A dispenser's suction valve has a 5 mm glass ball that must lift exactly 1.2 mm from its seat and no further; this part sets that lift and keeps the ball in. Measured from the valve's sealing nose, which is screwed against a flat floor with a central Ø1.6 passage, the valve's socket is Ø7.92, the seat's face lies at 6.2 mm, and the closed ball's centre at 5.16 mm. Liquid must pass the lifted ball and reach the passage, with as little trapped volume as possible. The nose alone may touch the floor. It meets concentrated acids, alkalis and solvents, and steam at 121 °C. Yearly need: 20,000.

The lifted ball's centre has to stop at 3.96 mm. A flat roof would let the ball close the way out, so the roof has a slot 1.4 mm wide and 5.4 mm long. The ball lands on the slot's two edges, and liquid passes at its ends. With that slot the roof's inner face comes at 1.56 mm.

The bore is Ø5.6, only 0.3 mm a side round the ball, which keeps the trapped volume low and guides the ball back to its seat. The outside is Ø8, a 0.08 mm press fit in the socket, with a lead-in at the seat end. The other end stays 0.1 mm below the nose, so the cage cannot hold the seal open.

ETFE withstands the reagents and steam and is stiff enough to hold the press fit. The cage is moulded, with the gate on the lead-in, clear of the pressed diameter.

The model, in CadQuery:

```python
"""Ball cage. Close round the ball, to keep the dead volume small; liquid passes at the ends of the slot in its roof."""

from math import sqrt
import cadquery as cq

BALL_D = 5
BALL_LIFT = 1.2
SEAT_D = 8
SEAT_MOUTH = 5
BALL_RISE = BALL_D / sqrt(2) - SEAT_MOUTH / 2  # centre above the seat's face
CAGE_H = 6.2
CAGE_BORE, CAGE_SLOT, CAGE_SUNK = 5.6, 1.4, 0.1
CAGE_ROOF = CAGE_H - BALL_RISE - BALL_LIFT - sqrt(BALL_D**2 - CAGE_SLOT**2) / 2

r, bore = SEAT_D / 2, CAGE_BORE / 2
slot = cq.Workplane("XY").slot2D(CAGE_BORE - 0.2, CAGE_SLOT).extrude(CAGE_ROOF)
cage = (
    cq.Workplane("XZ")
    .polyline([
        (0, CAGE_SUNK),
        (r, CAGE_SUNK),
        (r, CAGE_H - 0.5),
        (r - 0.3, CAGE_H),
        (bore + 0.05, CAGE_H),
        (bore, CAGE_ROOF),
        (0, CAGE_ROOF),
    ])
    .close()
    .revolve(360, (0, 0, 0), (0, 1, 0))
    .cut(slot)
)

result = cage
```
